- Centres a sheet-metal milk cover on the round housing below it, and keeps the cover from sliding or tilting when someone pushes its spout, 140 mm from the axis.
- Datum: the housing's flat rim. Its bore is 108 mm in diameter and 10 mm deep.
- The cover's floor lies on the rim. Its underside is flat from radius 50 to 56 mm.
- A bowl of up to 47.5 mm radius spins inside the bore at 8,340 rpm.
- Milk that creeps under the cover should drip off inside the bore, not in the joint.
- The cover is lifted off by hand and washed every day.
- Yearly need: 1,500.

A plain ring does all of this. It is 107.8 mm outside, which leaves 0.1 mm all round in the bore: close enough to centre the cover, loose enough to lift it off by hand.

Its depth of 8 mm decides how well it resists tilting. With 0.2 mm of total play the cover can lean until the hoop catches corner to corner in the bore, where 107.8 cos a + 8 sin a = 108: that is 1.8°. The catch is slim: the hoop's diagonal is 108.1 mm, only 0.1 mm more than the bore. So the hoop must not come out smaller than 107.8 mm, nor the bore larger than 108 mm, or a push on the spout may tip the cover right out. It also ends 2 mm above the bottom of the bore, so it can't lift the cover off its rim. Milk runs down to its lower edge and drips there, well below the joint.

I roll it from 0.6 mm stainless 304 strip, close it with a weld and weld it under the cover's floor. Strip wastes no sheet, and the floor stays flat where it meets the rim. The inner radius of 53.3 mm keeps it 5.8 mm from the spinning bowl.

The model, in FreeCAD:

```python
"""Skim hoop. A spigot under the cover's floor; it holds the cover square, and milk drips from it below the joint."""

import FreeCAD as App
import Part
from FreeCAD import Vector

RIM_R = 54
SHEET = 0.6
SKIM_R = 58
SPIGOT_PLAY = 0.1

HOOPS = {"skim": (RIM_R - SPIGOT_PLAY, 8), "cream": (SKIM_R - SHEET - SPIGOT_PLAY, 7)}  # radius, depth
kind = "skim"

r, deep = HOOPS[kind]

bottom = Vector(0, 0, -deep)
result = Part.makeCylinder(r, deep, bottom).cut(Part.makeCylinder(r - SHEET, deep, bottom))
Part.show(result)
```
